We need 200 a year of the panel that closes the right flank of a tracked pool robot, between its two wheels. It also carries a foam float.

Heights are from the floor, lengths from midway between the axles. The panel seats on an upturned chassis edge with M5 threads 58 mm fore and aft, 38 mm up. The wheels are 157.3 mm across, with axles 142.5 mm fore and aft and 83 mm up. They turn in the panel's plane. The track's upper run passes overhead, its guide rib 157.5 mm up. The float, 82 mm deep, 116 long and 98 high, is glued to the panel's back with its underside 50 mm up, and lifts about 9 N. The panel may reach 95 mm inboard of its seat. It is in full view, gets knocked against pool walls and lives in chlorinated water.

The load is small, so looks and knocks decide. I use 2 mm 5052, laser cut and bent, then tumbled to take off the sharp edges and powder coated.

The ends are cut to arcs of 82 mm radius about the axles, which leaves 3.3 mm to the turning wheels. The lower edge is 25 mm up. The top folds inward as a shelf at 153 mm, 4.5 mm under the track's guide rib. This fold stiffens the long upper edge and covers the float from above.

The shelf is deepest over the middle 116 mm, the float's own length, and narrower toward the wheels. It ends in a plain edge 82 mm inboard of the seat, flush with the foam. A tab hung from that edge would meet no thread or stud on the robot, so it would fasten nothing and only cost a second bend. Two M5 screws near the foot hold the panel, so it comes off quickly with the float still glued to it.

CAD program (CadQuery, mm):

```python
"""Right side plate.

x is 0 at the robot's middle, so this panel's seat is at x = -214; y runs to the rear from midway between the axles, z up from the floor.
"""

import cadquery as cq

SIDES = (1, -1)
SKIN = 2
AXLE_Y, AXLE_Z = 142.5, 83
TRACK_IN = 170
WING_X = 214
PANEL_SCREW_Y = 58
PANEL_SCREW_Z = 38
PANEL_TOP, PANEL_FOOT, PANEL_CUT_R, PANEL_IN = 153, 25, 82, 132

top, half = PANEL_TOP - 2 * SKIN, 92
bend_x = -(WING_X - SKIN)
step_x = -(TRACK_IN - 10)

# Upright panel, cut out around the wheels
plate = (
    cq.Workplane("YZ", origin=(-WING_X, 0, 0))
    .polyline([(-82, PANEL_FOOT), (82, PANEL_FOOT), (82, 100), (half, 135), (half, top), (-half, top), (-half, 135), (-82, 100)])
    .close()
    .extrude(-SKIN)
    .edges("|X").edges("<Z").fillet(2)
)
wheels = (
    cq.Workplane("YZ", origin=(-WING_X, 0, 0))
    .pushPoints([(s * AXLE_Y, AXLE_Z) for s in SIDES])
    .circle(PANEL_CUT_R)
    .extrude(-SKIN)
)
screws = (
    cq.Workplane("YZ", origin=(-WING_X, 0, 0))
    .pushPoints([(s * PANEL_SCREW_Y, PANEL_SCREW_Z) for s in SIDES])
    .circle(5.5 / 2)
    .extrude(-SKIN)
)

# Bend at the top edge, with an inner radius of SKIN
bend = (
    cq.Workplane("XY", origin=(bend_x, 0, top))
    .center(-1.5 * SKIN, 0)
    .rect(SKIN, 2 * half)
    .revolve(90, (1.5 * SKIN, 0, 0), (1.5 * SKIN, 1, 0))
)

# Stepped flange, reaching inward
flange = (
    cq.Workplane("XY", origin=(0, 0, PANEL_TOP - SKIN))
    .polyline([
        (bend_x, -half), (bend_x, half), (step_x, half), (step_x, 58),
        (-PANEL_IN, 58), (-PANEL_IN, -58), (step_x, -58), (step_x, -half),
    ])
    .close()
    .extrude(SKIN)
    .edges("|Z and (not <X)").fillet(3)
)

result = plate.cut(wheels).cut(screws).union(bend).union(flange)
```
